A drone's pressure lance has an aluminium boom, 20 mm across with a 1.5 mm wall. This collar forms a fixed lug on top of it, 552 mm ahead of the lance's tilt axis. Nothing else is fastened to the lug. It must stay where it is set, along and round the boom, under vibration, spray and a hand's pull of 50 N. The boom may not be drilled or dented there, and the collar has to slide on from the front end before the spray tip is fitted. One per drone makes 200 a year.

With no hole allowed in the boom, the collar holds by friction. It is a split clamp in one piece, milled from 6061-T6, then tumbled and anodised.

The ring is 26 mm across and 16 mm long, with a bore of 20.05 mm. It slides on with little play, so a small closing movement grips the tube all round and does not dent it. The wall is 3 mm.

The lug, 10 mm wide, rises to 29 mm above the boom's axis. A 1.5 mm slit divides it down to the bore into two ears of 4.25 mm. An M4 bolt crosses them 22 mm above the axis through a 4.5 mm hole. With 1 kN in the bolt and a friction of 0.15, the two sides of the bore hold at least 300 N along the boom, against the 50 N asked for. Round the boom, at a radius of 10 mm, they hold 3 N m, against the 1.45 N m of the same pull sideways at the lug's top.

Fillets of 3.2 mm join lug and ring, where the ears bend as the clamp closes.

The part in CadQuery (millimetres):

```python
"""Boom collar."""

import cadquery as cq

CLEAR = {3: 3.4, 4: 4.5, 6: 6.6}
BOND = 0.1  # play of a bonded or bolted round seat
BOOM_D = 20
HOLDER_D = 26
HOLDER_RIB = 8
HOLDER_SLIT = 1.5
LUG_L = 16
LUG_H = 29
LUG_BOLT_Z = 22


def boom_collar_blank():
    lug = (
        cq.Workplane("XY")
        .box(LUG_L, HOLDER_RIB + 2, LUG_H, centered=(True, True, False))
        .edges("|X and >Z")
        .fillet(2)
    )
    y = HOLDER_RIB / 2 + 1
    z = ((HOLDER_D / 2) ** 2 - y**2) ** 0.5
    return (
        cq.Workplane("YZ", origin=(-LUG_L / 2, 0, 0))
        .circle(HOLDER_D / 2)
        .extrude(LUG_L)
        .union(lug)
        .edges("|X")
        .edges(cq.selectors.BoxSelector((-1, -y - 0.5, z - 0.5), (1, y + 0.5, z + 0.5)))
        .fillet(3.2)
    )


bore = (
    cq.Workplane("YZ", origin=(-LUG_L, 0, 0))
    .circle((BOOM_D + BOND / 2) / 2)
    .extrude(2 * LUG_L)
)
slit = cq.Workplane("XY").box(LUG_L, HOLDER_SLIT, LUG_H, centered=(True, True, False))
bolt = (
    cq.Workplane("XZ", origin=(0, HOLDER_D, LUG_BOLT_Z))
    .circle(CLEAR[4] / 2)
    .extrude(2 * HOLDER_D)
)

result = boom_collar_blank().cut(bore).cut(slit).cut(bolt)
```
